- Connects a robot's wheel to its axle, and gives the shaft seal something to run on.
- Datum: the outer bearing's outer face; z runs outwards along the axle.
- Bearing: only the inner ring may be touched; its outside is 22.8 mm.
- Axle: 14.97 mm, ending at z 22 with an M6 thread in its end. A 5 x 5 x 16 key is centred at z 11 and stands 2 mm proud.
- Seal: 25 mm lip, in a housing that fills z 3 to 10.
- Wheel: seats at z 22.5 on a 42 mm register 1.5 mm deep, with four M5 x 12 bolts on a 28 mm circle, through 3.5 mm of rim.
- Loads: 16 N m peak torque; 2 kN radial at z 2 on landing.
- Rain and grit outside the seal.
- 400 a year.

The seal lip runs on this piece in the wet, so it is stainless steel, turned with the seal track and bore in one chucking to keep them concentric.

A 22.6 mm nose touches only the bearing's inner ring. A cone then opens to the 25 mm track, so the lip slides on without being cut. The flange behind it is 11 mm thick, starts 1.5 mm clear of the housing, and has blind threads for the wheel bolts, cut from the wheel's side. They reach in to radius 11.5 mm, 1 mm inside the seal track's 12.5 mm, so a drill and tap that passed through the flange would cut into the track. The threads are 7 mm deep in core holes 8.6 mm deep; the drill's point goes 1.3 mm further and leaves 1.1 mm of flange. M5 x 12 bolts would reach 8.5 mm in and run out of thread before they clamp the rim, so I ask the wheel's designer for M5 x 10, which reach 6.5 mm in.

The hub ends at z 22.5, 0.5 mm past the axle's tip, so a washer under the axle screw clamps the hub and not the axle. The keyway is broached right through, 2.3 mm deep. At 16 N m the key's straight 11 mm carries 2,130 N / 22 mm² = 97 MPa, even without help from the clamped faces.

The part in build123d (millimetres):

```python
"""Hub. z is 59 more here than in the brief: the outer bearing's outer face lies at CIRCLIP_Z."""

import math
from functools import cache
from build123d import *

SLIP = 0.03  # comes off a shaft or spigot that slides home
LEAD_IN = 0.5
PITCH, CORE = {5: 0.8}, {5: 4.2}  # ISO metric coarse; tap drill
KEY = 5
KEY_WAY = 2.3
WHEEL_BEARING, WHEEL_BEARING_Z = (17, 35, 10), (31, 49)  # 6003, with C3 play as both rings are pressed
CIRCLIP_Z = WHEEL_BEARING_Z[1] + WHEEL_BEARING[2]
WHEEL_SEAL = (25, 37, 7)
AXLE_TIP_D = 15
HUB_D, HUB_Z, HUB_NOSE, HUB_PCD = 42, (70.5, 81.5), 22.6, 28
HUB_THREAD = 7  # for bolts M5 x 10; blind, as a drill right through would cut the seal's track
DOWN = (Align.CENTER, Align.CENTER, Align.MAX)


def polar(r, angle):
    return r * math.cos(math.radians(angle)), r * math.sin(math.radians(angle))


def bolt_circle(d, count=4, start=45):
    return [polar(d / 2, start + 360 * k / count) for k in range(count)]


def facing_up(points, z):
    return [Pos(x, y, z) for x, y in points]


def drilled(places, d, depth):
    with Locations(*places):
        Cylinder(d / 2, depth, align=DOWN, mode=Mode.SUBTRACT)


def tapped(places, size, depth):
    """Blind threads; the core hole runs two pitches deeper."""
    drilled(places, size, depth)
    drilled(places, CORE[size], depth + 2 * PITCH[size])


def keyway(bore, z0, z1, width=KEY, depth=KEY_WAY):
    """A broached keyway toward +x."""
    with Locations((0, 0, z0)):
        Box(bore / 2 + depth, width, z1 - z0, align=(Align.MIN, Align.CENTER, Align.MIN), mode=Mode.SUBTRACT)


def contour(*corners_):
    """The half section of a turned piece as (radius, z), from (diameter, z) or (diameter, z, chamfer)."""
    points, out = [Vector(c[0] / 2, c[1]) for c in corners_], []
    for k, (p, c) in enumerate(zip(points, corners_)):
        near = (points[k - 1], points[(k + 1) % len(points)])
        out += [p + (q - p).normalized() * c[2] for q in near] if len(c) > 2 else [p]
    return [(p.X, p.Y) for p in out]


def turned(section, mode=Mode.ADD):
    with BuildSketch(Plane.XZ) as sketch:
        with BuildLine():
            Polyline(*section, close=True)
        make_face()
    revolve(sketch.sketch, Axis.Z, mode=mode)


HUB = contour((AXLE_TIP_D, CIRCLIP_Z, 0.3), (HUB_NOSE, CIRCLIP_Z), (HUB_NOSE, CIRCLIP_Z + 1), (WHEEL_SEAL[0], CIRCLIP_Z + 3.5), (WHEEL_SEAL[0], HUB_Z[0]),
              (HUB_D - SLIP, HUB_Z[0], LEAD_IN), (HUB_D - SLIP, HUB_Z[1], LEAD_IN), (AXLE_TIP_D, HUB_Z[1], 0.3))


@cache
def make_hub():
    with BuildPart() as hub:
        turned(HUB)
        keyway(AXLE_TIP_D, CIRCLIP_Z, HUB_Z[1])
        tapped(facing_up(bolt_circle(HUB_PCD), HUB_Z[1]), 5, HUB_THREAD)
    return hub.part


result = make_hub()
```
